Two of a toy quadcopter's four rotors turn anticlockwise seen from above, and this is their propeller. It sits on a plain 0.8 mm motor shaft whose tip is 32.0 mm above the ground; the motor's housing ends at 27.6. It should give about 13 gf at 27,000 rpm for 0.6 mN·m of torque, and hold on the shaft with nothing added. Neighbouring rotors stand 60 mm away, and the body below the sweep rises to about 27.3 mm. Blades will strike walls and furniture. Assemblers must tell it from the clockwise kind, and the body's matching corners carry two pips. Yearly need: 400,000.

Blades that hit walls should bend and spring back, so the propeller is moulded in PP. At 46 mm across it leaves 14 mm to the next disc, and the tips run at 2,827 rad/s × 0.023 m = 65 m/s.

The pitch falls from 24.5° at 4.5 mm radius to 11.5° at 20 mm, since the outer blade moves faster for the same air speed. The section is a cambered aerofoil 0.85 mm thick over most of the length, which I count on to fill, thinning to 0.3 to 0.5 mm along the two edges, where the outline trims it, and ending about 0.7 mm thick at the tip.

The hub is 4.4 mm wide and starts at 28.2, 0.6 mm above the housing. Its bore is 0.75 ± 0.03 mm, so every one grips the shaft, over 3.5 mm. The bore is blind and stops on the shaft's tip, which sets the height. Two pips near one blade's root match the body's corners.

The model, in CadQuery:

```python
"""Propeller B."""

import math
import cadquery as cq

SHUT_OFF = 3  # the taper of the pips' sides, in degrees
LEAD_IN = 0.3
MOTOR_L = 17
MOTOR_Z = 9
SHAFT_OUT = 6
PROP_D = 46
HUB_D = 4.4
HUB_BORE = 0.75  # from a ground core pin; blind, so that it stops on the shaft's tip
HUB_DIMPLE = 0.5
HUB_Z = (28.2, 33.3)
HUB_CROWN = 0.35
HUB_ROUND = 0.9
BLADE_Z = 30.8
BLADE_PLAN = [(0.8, 1.6, -1.8), (5, 2.6, -3.3), (9, 3.2, -4), (13, 3.6, -4.3), (17, 3.6, -4.2), (20.5, 2.6, -3.2)]  # radius, leading and trailing edge
BLADE_ROWS = [(0.5, 32, 0.95), (4.5, 24.5, 0.9), (8.5, 19, 0.85), (12.5, 15.5, 0.85), (16.5, 13, 0.85), (20, 11.5, 0.85), (23.5, 10.5, 0.7)]  # radius, pitch angle, greatest thickness; the least wall that fills
BLADE_CHORDS = [(1.8, -2), (2.7, -3.4), (3.3, -4.1), (3.7, -4.45), (3.8, -4.4), (3, -3.6), (1.5, -2)]  # of each row, before the outline trims it
BLADE_FORM = [(0, 0), (0.07, 0.65), (0.18, 0.97), (0.35, 1), (0.55, 1), (0.72, 0.97), (0.87, 0.6), (1, 0)]  # share of the chord from the leading edge, share of the thickness
BLADE_EDGE = 0.25
BLADE_CAMBER = 0.045  # of the chord
HAND_MARK = (0.7, 0.15, 1.2)  # diameter, height and pitch of the pips that tell the hands apart: one for A, two for B
HAND_MARK_AT = 5  # along the blade
MOTOR_TOP = MOTOR_Z + MOTOR_L
SHAFT_TOP = MOTOR_TOP + SHAFT_OUT


def hand_marks(count, z0, z1):
    """A row of pips along x: one for a clockwise rotor, two for an anticlockwise one."""
    d, _, pitch = HAND_MARK
    height = z1 - z0
    tip = d / 2 - height * math.tan(math.radians(SHUT_OFF))
    pip = cq.Solid.makeCone(d / 2, tip, height, cq.Vector(0, 0, z0))
    return cq.Workplane("XY").rarray(pitch, pitch, count, 1).eachpoint(lambda loc: pip.moved(loc), True)


def camber_line(row):
    """Points (y, z) on the middle line of a blade's section, from the leading to the trailing edge."""
    (lead, trail), slope = BLADE_CHORDS[row], math.tan(math.radians(BLADE_ROWS[row][1]))
    places = [(lead + (trail - lead) * share, share) for share, _ in BLADE_FORM]
    return [(y, BLADE_Z + y * slope + BLADE_CAMBER * (lead - trail) * (4 * share * (1 - share) - 0.5)) for y, share in places]


def propeller():
    """Turns anticlockwise, seen from above. The blades are cambered aerofoils that thin toward both edges and the tip."""
    sections = []
    for row, (radius, _, thick) in enumerate(BLADE_ROWS):
        depths = [BLADE_EDGE + (thick - BLADE_EDGE) * share for _, share in BLADE_FORM]
        back, face = ([(y, z + side * depth / 2) for (y, z), depth in zip(camber_line(row), depths)] for side in (1, -1))
        section = (
            cq.Workplane("YZ", origin=(radius, 0, 0))
            .spline(back)
            .lineTo(*face[-1])
            .spline(face[::-1])
            .close()
        )
        sections.append(section.val())
    edge = [(r, lead) for r, lead, _ in BLADE_PLAN] + [(PROP_D / 2, -0.3)] + [(r, trail) for r, _, trail in BLADE_PLAN[::-1]]
    outline = cq.Workplane("XY", origin=(0, 0, HUB_Z[0] - 3)).spline(edge).close().extrude(12)
    blade = cq.Workplane(obj=cq.Solid.makeLoft(sections)).intersect(outline)

    rim = (HUB_D / 2 - 0.03, HUB_Z[1] - HUB_CROWN)
    bore = HUB_BORE / 2
    # the crown is level where it meets the dimple
    crown_r = ((rim[0] - bore) ** 2 + HUB_CROWN**2) / (2 * HUB_CROWN)
    half = math.asin((rim[0] - bore) / crown_r) / 2
    crown_mid = (bore + crown_r * math.sin(half), HUB_Z[1] - crown_r * (1 - math.cos(half)))
    profile = (
        cq.Workplane("XY")
        .polyline([
            (bore, HUB_Z[1]),
            (bore, HUB_Z[1] - HUB_DIMPLE),
            (0, HUB_Z[1] - HUB_DIMPLE),
            (0, SHAFT_TOP),
            (bore, SHAFT_TOP),
            (bore, HUB_Z[0] + LEAD_IN),
            (bore + LEAD_IN, HUB_Z[0]),
            (HUB_D / 2 - 0.03, HUB_Z[0]),
            (HUB_D / 2, BLADE_Z),
            rim,
        ])
        .threePointArc(crown_mid, (bore, HUB_Z[1]))
        .close()
    )
    section = (
        cq.Sketch()
        .face(profile.val())
        .vertices(cq.selectors.NearestToPointSelector((*rim, 0)))
        .fillet(HUB_ROUND)
    )
    hub = cq.Workplane("XZ").placeSketch(section).revolve(360, (0, 0, 0), (0, 1, 0))
    return hub.union(blade).union(blade.rotate((0, 0, 0), (0, 0, 1), 180))


def blade_marks(count):
    """Pips on the back of one blade, near its root."""
    back = BLADE_Z + BLADE_ROWS[1][2] / 2 + BLADE_CAMBER * (BLADE_CHORDS[1][0] - BLADE_CHORDS[1][1]) / 2
    return hand_marks(count, BLADE_Z + 0.1, back + HAND_MARK[1]).translate((HAND_MARK_AT, 0, 0))


result = propeller().union(blade_marks(2))
```
